- Protects the wire's enamel where a coil climbs from its first layer to its second, at the top of one rounded corner.
- Datum: the corner's centre. The first layer's outer face is at 12.65 mm radius there, and the second layer is wound tightly over the flap.
- Beside the corner, the coil's side is straight for about 34 mm.
- The wire is 11.8 mm high, and the climb happens within the top turn.
- About 0.63 mm is free between layers.
- Above the turns, the coil's tube stands 16 mm high; stay below its rim.
- Class H heat, then varnish.
- 6,000 a year.

A crossing wire presses on the one beneath it, and winding tension can rub the enamel through there. A layer of aramid paper, 0.6 mm thick, is tough enough and just fits the space between the layers.

The blank is a plain rectangle cut with a steel-rule die, then curled over a warm form. The curl has a 13 mm inside radius, 0.35 mm over the first layer, and the second layer presses it home. It covers 60° of the corner. A straight leg of 30 mm runs along the coil's side, where the second layer traps it and stops it turning.

The flap is 30 mm high. Set with 21 mm below the top of the turns, it covers the whole top turn and part of the next. The other 9 mm stands clear, so the winder can hold it while the wire goes over, and it stays 7 mm below the tube's rim.

CAD program (build123d, mm):

```python
"""Flap. Runs along the tube's left side and into its corner; the origin is the corner's centre."""

from build123d import *

FLAP_T, FLAP_R, FLAP_ARC, FLAP_LEG = 0.6, 13, 60, 30
FLAP_H = 30

with BuildPart() as flap:
    with BuildSketch(Plane.XZ):
        with Locations((-FLAP_R, 0)):
            Rectangle(FLAP_T, FLAP_H, align=(Align.MAX, Align.MIN))
    revolve(axis=Axis.Z, revolution_arc=FLAP_ARC)
    with Locations((-FLAP_R, 0, 0)):
        Box(FLAP_T, FLAP_LEG, FLAP_H, align=(Align.MAX, Align.MIN, Align.MIN))

result = flap.part
```
